Everything in the robot's head hangs on one bracket, which nods ±60° on the neck. 100 a year.

Origin: centre of the nod axis (x), y backward, z up, head upright.

- Drive output: face at x = 22, four M2 threads on a 24.8 mm circle, at 45°.
- Opposite side: a bearing ends at x = -26.5. Its cap enters from outside, spigot 19.96 mm, flange 29 mm seated at x = -31.5, four M2 screws on a 24.4 mm circle.
- Between these, drive and leads need room up to z = 45. The leads go on upward near y = 34.
- Vision computer, 90 x 103 mm, on top: M3 threads 7 mm deep at (±36, -31) and (±36, 49).
- Head shells: inner bosses at x = ±48, M3 screws at y = -31 and y = 39, z = 54, coming from the sides.

The drive peaks at 6.4 N m; the head weighs about 1.3 kg.

A shelf with two ears under it, milled from one piece of 7075, keeps both ends of the nod axis in line without adjustment.

The shelf is 96 x 106 mm and 6 mm thick, with its underside at z = 51. The thickness comes from the shell screws: M3 threads in its edge leave 1.5 mm above and below. The same 6 mm gives the computer's screws their grip.

Both ears are 4.5 mm thick. The drive-side ear has countersunk holes, whose heads also centre it. The other has a 20 mm bore for the bearing cap and starts 0.5 mm beyond the bearing. The ears end in a 15 mm radius round the axis, just over the 14.5 mm of the cap's flange. They widen to 47 mm at the shelf, the 4 mm hollows at the root included.

Two windows of 36 x 36 mm go through the shelf. The rear one lets the leads up at y = 34; the front one only takes out weight.

The part in build123d (millimetres):

```python
"""Head bracket. Here the nod axis lies at y = -14, z = 671, not at the origin; the directions are the brief's."""

import math
from types import SimpleNamespace as Sizes
from build123d import *

X, Y, Z = Vector(1, 0, 0), Vector(0, 1, 0), Vector(0, 0, 1)
SCREW = {m: Sizes(pitch=p, clear=c, bore=b, head=h, sunk=s, key=k) for m, p, c, b, h, s, k in (
    (1.6, 0.35, 1.8, 3.3, 3, 3.6, 1.5), (2, 0.4, 2.4, 4.3, 3.8, 4.48, 1.5), (2.5, 0.45, 2.9, 5.1, 4.5, 5.6, 2),
    (3, 0.5, 3.4, 6.2, 5.5, 6.72, 2.5), (4, 0.7, 4.5, 7.8, 7, 8.96, 3), (5, 0.8, 5.5, 9.5, 8.5, 11.2, 4),
    (6, 1, 6.6, 11, 10, 13.44, 5), (8, 1.25, 9, 14.5, 13, 17.92, 6))}
LEAD_IN = 0.4    # chamfer at seats and spigots
TIGHT = 0.02     # on the diameter of a press fit; a bearing's rings get half of it at most


def at(origin, z=Z, x=None):
    """A place: its origin, and the ways of its z and x."""
    z = Vector(z).normalized()
    return Location(Plane(origin, x_dir=x or (Y if abs(z.X) > 0.9 else X - z * z.X), z_dir=z))


def polar(r, angle):
    return r * math.cos(math.radians(angle)), r * math.sin(math.radians(angle))


def circle_of(r, count, z=0, start=0, way=Z):
    """Places on a bolt circle about z."""
    return [at((*polar(r, start + k * 360 / count), z), way) for k in range(count)]


def moved(place, places):
    return [place * p for p in places]


def both_sides(half):
    """A whole outline from its half at positive u."""
    return [*half, *((-c[0], *c[1:]) for c in reversed(half) if c[0])]


def outline(corners, plane=Plane.XY):
    """A face through corners (u, v) or (u, v, radius of the rounding there)."""
    points, ends = [Vector(*c[:2]) for c in corners], []
    for k, (corner, p) in enumerate(zip(corners, points)):
        a, b = (points[k - 1] - p).normalized(), (points[(k + 1) % len(points)] - p).normalized()
        r, half = corner[2] if len(corner) > 2 else 0, math.radians(a.get_angle(b)) / 2
        ends.append((p + a * (r / math.tan(half)), p + (a + b).normalized() * (r / math.sin(half) - r), p + b * (r / math.tan(half))) if r else (p, None, p))
    edges = []
    for (start, middle, end), following in zip(ends, ends[1:] + ends[:1]):
        edges += [Edge.make_three_point_arc(start, middle, end)] if middle else []
        edges += [Edge.make_line(end, following[0])] if (end - following[0]).length > 1e-5 else []
    return plane * Face(Wire(edges))


def belt(circles, plane=Plane.XY):
    """A face inside a band drawn round circles (u, v, r): r = 0 is a corner, r < 0 a hollow."""
    lines, solid = [], [c for c in circles if c[2] >= 0]
    if sum(a[0] * b[1] - a[1] * b[0] for a, b in zip(solid, solid[1:] + solid[:1])) < -1e-6:
        circles = circles[::-1]
    for (u, v, r), (u2, v2, r2) in zip(circles, circles[1:] + circles[:1]):
        angle = math.degrees(math.atan2(v2 - v, u2 - u) - math.acos((r - r2) / math.hypot(u2 - u, v2 - v)))
        lines.append((Vector(u, v) + Vector(*polar(r, angle)), Vector(u2, v2) + Vector(*polar(r2, angle)), angle))
    edges = []
    for (u, v, r), before, after in zip(circles, lines[-1:] + lines[:-1], lines):
        swept = (after[2] - before[2]) % 360 - 360 * (r < 0)
        edges += [Edge.make_three_point_arc(before[1], Vector(u, v) + Vector(*polar(r, before[2] + swept / 2)), after[0])] if r else []
        edges.append(Edge.make_line(after[0], after[1]))
    return plane * Face(Wire(edges))


def oblong(u0, u1, v0, v1, r=0, plane=Plane.XY):
    return outline([(u0, v0, r), (u1, v0, r), (u1, v1, r), (u0, v1, r)], plane)


def xy(z):
    return Plane.XY.offset(z)


def yz(x):
    return Plane.YZ.offset(x)


def push(faces, way, mode=Mode.ADD):
    """Extrudes faces along the vector way."""
    extrude(faces, amount=way.length, dir=way.normalized(), mode=mode)


def cut(faces, way):
    push(faces, way, Mode.SUBTRACT)


def sink(places, steps):
    """Cuts a round hole of steps (radius, depth) under each place."""
    tool = Solid.revolve(outline([(0, -steps[0][1]), *((r, -d) for r, d in steps), *([(0, -steps[-1][1])] if steps[-1][0] else [])], Plane.XZ), 360, Axis.Z)
    with Locations(*places):
        add(tool, mode=Mode.SUBTRACT)


def drill(places, d, depth):
    sink(places, [(d / 2, 0), (d / 2, depth)])


def seat(places, d, depth):
    """A bored seat with a lead-in."""
    sink(places, [(d / 2 + LEAD_IN, 0), (d / 2, LEAD_IN), (d / 2, depth)])


def tap(places, m, depth):
    """A blind thread over its deeper core hole."""
    core, deep = round((m - SCREW[m].pitch) * 20) / 40, depth + 2 * SCREW[m].pitch
    sink(places, [(m / 2, 0), (m / 2, depth), (core, depth), (core, deep), (0, deep + 0.6 * core)])


def clear(places, m, depth):
    drill(places, SCREW[m].clear, depth)


def countersink(places, m, depth, above=0.5):
    """For countersunk screws whose heads end at the places."""
    s = SCREW[m]
    sink(places, [(s.sunk / 2 + above, -above), (s.clear / 2, (s.sunk - s.clear) / 2), (s.clear / 2, depth)])


def under(places, depth):
    return [p * Pos(0, 0, -depth) for p in places]


BEARINGS = {"6804": (20, 32, 7, 23.8), "6802": (15, 24, 5, 17.9), "688": (8, 16, 5, 10.6)}    # bore, outside, width, inner ring
FRAME_SIZES = {
    "17": Sizes(rim=40, body=34, race=31, teeth=21.6, pilot=18, out_r=26.5, out_m=4, outs=8, gear_r=36, gear_m=3, gears=6, gear_screw=25,
                inner=8, spline=6.5, outer=17, boss=2, shield=3.5, flange=6.5, bearing="6804", stator=31, air=19, winding=3.5, gap=1.5,
                bore=8, flat=9.2, tube=7.5, way=6.5, rings=3.2, ledge=25.5, skirt=31, board=1.6, room=5.4, lid=2, side_m=4, seal=True, socket_r=17,
                dowel=5, dowel_length=12, dowel_at=90, lead_r=26, notch=13.5, notch_r=20, phases_d=4.8,
                grams=dict(races=(105, 150), gear=(68, 30, 42))),
    "14": Sizes(rim=32, body=27, race=25, teeth=17.8, pilot=14, out_r=21.5, out_m=3, outs=8, gear_r=28.75, gear_m=2.5, gears=8, gear_screw=20,
                inner=7, spline=5, outer=14, boss=1.5, shield=3, flange=5.5, bearing="6802", stator=25, air=15, winding=2.5, gap=2,
                bore=6, flat=6.9, tube=5.5, way=4.7, rings=3.2, ledge=20, skirt=25, board=1.6, room=5.4, lid=2, side_m=3, seal=True, socket_r=11.8,
                dowel=4, dowel_length=10, dowel_at=270, lead_r=21, notch=13.5, notch_r=15, phases_d=4.8,
                grams=dict(races=(55, 85), gear=(32, 15, 22))),
    "8": Sizes(rim=19, body=15, race=14.6, teeth=10.2, pilot=7, out_r=12.4, out_m=2, outs=4, gear_r=17, gear_m=1.6, gears=4, gear_screw=14,
               inner=4.5, spline=3.5, outer=9.5, boss=1, shield=2.5, flange=4, bearing="688", stator=13, air=8.5, winding=1.5, gap=1,
               bore=2.9, flat=3.6, tube=2.6, way=1.8, rings=2, ledge=12.2, skirt=13.2, board=1, room=4.5, lid=1.5, side_m=2, seal=False,
               dowel=2, dowel_length=6, dowel_at=292.5, lead_r=11.3, notch=5, notch_r=9.5, phases_d=2.4,
               grams=dict(races=(16, 26), gear=(8, 5, 7)))}
BRAKE_R = 21.5
PHASES_AT = 67.5


def module_sizes(name, size, motor, brake, rated, peak, watts, grams):
    m = Sizes(name=name, size=size, motor=motor, brake=brake, rated=rated, peak=peak, watts=watts, motor_grams=grams, **vars(FRAME_SIZES[size]))
    bore, outside, m.wide, split = BEARINGS[m.bearing]
    m.journal, m.seat, m.collar = bore / 2, outside / 2, round(split / 2 - 0.2, 1)
    m.fit, m.shaft = m.seat - TIGHT / 4, m.journal + TIGHT / (4 if m.seal else 5)    # N6 and k5
    m.shield_at = m.outer + m.boss
    m.housing_at = m.shield_at + m.shield
    m.shoulder = m.housing_at + m.flange
    m.motor_at = m.outer + m.wide + m.gap
    m.web_at = m.motor_at + motor + 1
    m.bay_at = m.web_at + m.wide + 1
    m.side_at = (m.web_at + m.bay_at) / 2
    m.rings_at = m.bay_at + brake + 0.3
    m.board_at = m.rings_at + m.rings + (1.5 if m.seal else 1.2)
    m.journals = (m.inner + 0.5, m.outer + m.wide), (m.web_at, m.rings_at + m.rings / 2)
    m.lid_at = m.board_at + m.board + m.room
    m.length = m.lid_at + m.lid
    m.out_holes = circle_of(m.out_r, m.outs, start=180 / m.outs)
    m.gear_holes = circle_of(m.gear_r, m.gears, start=0 if m.seal else 45)
    m.head_at = m.shoulder - 0.5 - m.gear_screw
    m.cover_holes = circle_of((m.ledge + m.skirt) / 2, 4, -m.length, 0, -Z) if m.seal else []
    m.side_angles = [a for a in range(0, 360, 45 if m.seal else 90) if a != m.dowel_at]
    m.lead_angles = (225, 315) if m.seal else (270,)    # two sockets, so that the leads run from module to module; size 8 has a soldered tail
    m.phases = Pos(*polar((m.seat + m.ledge) / 2 + 0.2, PHASES_AT))
    m.brake_holes = circle_of(BRAKE_R, 4, -m.bay_at - brake + 3.5, 22.5, -Z) if brake else []
    return m


E = module_sizes("E", "8", 10, 0, 2.1, 6.4, 10, (16, 6))
CORNERS = [(sx, sy) for sx in (1, -1) for sy in (1, -1)]
CAPS = {"17": (20, 10, 29, 3, 24.5, 3, 10), "14": (15, 9, 29, 3, 25, 3, 8), "8": (10, 4.5, 14.5, 1.5, 12.2, 2, 6)}


def cap_holes(m, z=0):
    return circle_of(CAPS[m.size][4], 4, z, 0 if m.seal else 45)


NOD_Y = -14
NOD_H = 671
NOD_FACE = 22
SHELF_LOW, SHELF_THICK, SHELF_HALF = 722, 6, 48
SHELF_TOP = SHELF_LOW + SHELF_THICK
NOD_PLACE = at((NOD_FACE, NOD_Y, NOD_H), X, Y)
SHELL_SCREWS = {y: [at((s * (SHELF_HALF + 4.3), y, SHELF_LOW + SHELF_THICK / 2), X * s) for s in (1, -1)] for y in (-45, 25)}
VISION_SCREWS = [at((sx * 36, -5 + sy * 40, SHELF_LOW), -Z) for sx, sy in CORNERS]

far = NOD_FACE - E.length - 1 - E.wide
root = [(23.5, SHELF_LOW - 4, -4), (28, SHELF_LOW, 0), (28, SHELF_TOP, 0)]
ear = [(NOD_Y + u, h, r) for u, h, r in both_sides([(0, NOD_H, 15), *root])]
with BuildPart() as bracket:
    push(oblong(-SHELF_HALF, SHELF_HALF, -58, 48, 10, xy(SHELF_LOW)), Z * SHELF_THICK)
    push(belt(ear, yz(NOD_FACE)), X * 4.5)
    push(belt(ear, yz(far)), -X * 4.5)
    cut([oblong(-18, 18, -48, -12, 7, xy(SHELF_LOW)), oblong(-18, 18, 2, 38, 7, xy(SHELF_LOW))], Z * SHELF_THICK)
    countersink(moved(NOD_PLACE * Pos(0, 0, 4.5), E.out_holes), E.out_m, 4.5)
    drill([NOD_PLACE * Pos(0, 0, 4.5)], 4.2, 4.5)
    face = NOD_PLACE * at((0, 0, far - NOD_FACE - 4.5), -Z)
    seat([face], 2 * CAPS["8"][0], 4.5)
    drill(moved(face, cap_holes(E)), 2, 4.5)
    clear(VISION_SCREWS, 3, SHELF_THICK)
    tap(under([p for pair in SHELL_SCREWS.values() for p in pair], 4.3), 3, 7)

result = bracket.part
```
